- The fixed magnet of a spring-applied holding brake: it houses the coil and springs, and pulls an armature to release.
- Datum: the face toward the armature, z = 0, z running away from it.
- Armature: 0.2 away when the brake is shut, 69 across, bore 22.
- Coil: ring 52.6 outside, 34.4 inside, 12 long; leads leave at 90°.
- Six springs, 4.8 across, 13.7 long as fitted, at radius 30.5, every 60° from 0°. Together they push with 252 N.
- Three M3 screws hold spacers in front, and three from the housing hold the body; both sets at radius 30.5, at 30°, 150° and 270°.
- Housing: seat at z = 16, bore at least 69.2 round the body, central bore 32.01 behind the seat.
- Shaft's rear bearing: 32 across, in that central bore, from z = 17.7 back; the body must not touch it.
- A 17 mm shaft turns through the middle.
- Torque: 4.3 N m.
- 50,000 a year.

What this part needs first is iron for the flux. Beating 252 N takes about 0.49 mWb. The inner pole, 22 to 34 across, has 528 mm² and works at 0.9 T. The back behind the coil is 3.5 thick; at the inner pole's edge that is π x 34 x 3.5 = 374 mm², or 1.3 T. A thinner back would start to choke the pull.

Soft-magnetic iron powder is pressed with the coil pocket in place and sintered. The spigot is turned, the holes are drilled, and the pole faces are ground, because the gap is only 0.2.

The pocket is 12.5 deep, so the coil sits below the poles. A 4 mm slot lets its leads out. Springs stand in blind holes 13.5 deep in the outer pole.

The three screw holes are tapped from both ends on one axis, which spares the outer pole three more holes. A 31.95 spigot centres the body in the housing.

The model, in build123d:

```python
"""Brake body."""

from build123d import *

PITCH = {2.5: 0.45, 3: 0.5, 4: 0.7}
BRAKE_D, BRAKE_BORE, BRAKE_L, BRAKE_SPIGOT_D, BRAKE_SPIGOT_L = 68, 22, 16, 31.95, 1.2
POCKET_BORE = 34
POCKET_D = 53
POCKET_DEPTH = 12.5
BRAKE_R, SPACER_ANGLE, SPRING_ANGLE, BRAKE_THREAD = 30.5, 30, 0, 7.5
LEAD_SLOT_W = 4
SPRING_HOLE_D = 5.2
SPRING_DEPTH = 13.5
UP = (Align.CENTER, Align.CENTER, Align.MIN)


def coil_pocket():
    with BuildSketch() as pocket:
        Circle(POCKET_D / 2)
        Circle(POCKET_BORE / 2, mode=Mode.SUBTRACT)
        with Locations((0, BRAKE_R)):
            Rectangle(LEAD_SLOT_W, 12)
    return pocket.sketch


with BuildPart() as body:
    Cylinder(BRAKE_D / 2, BRAKE_L, align=UP)
    Cylinder(BRAKE_SPIGOT_D / 2, BRAKE_L + BRAKE_SPIGOT_L, align=UP)
    chamfer(body.edges().sort_by(Axis.Z)[-1], 0.3)
    Hole(BRAKE_BORE / 2)
    extrude(coil_pocket(), amount=POCKET_DEPTH, mode=Mode.SUBTRACT)
    with PolarLocations(BRAKE_R, 6, SPRING_ANGLE):
        Cylinder(SPRING_HOLE_D / 2, SPRING_DEPTH, align=UP, mode=Mode.SUBTRACT)
    with PolarLocations(BRAKE_R, 3, SPACER_ANGLE):  # tapped in front for the spacers, and behind for the housing
        Hole((3 - PITCH[3]) / 2)
        with Locations((0, 0, 0), (0, 0, BRAKE_L - BRAKE_THREAD)):
            Cylinder(3 / 2, BRAKE_THREAD, align=UP, mode=Mode.SUBTRACT)

result = body.part
```
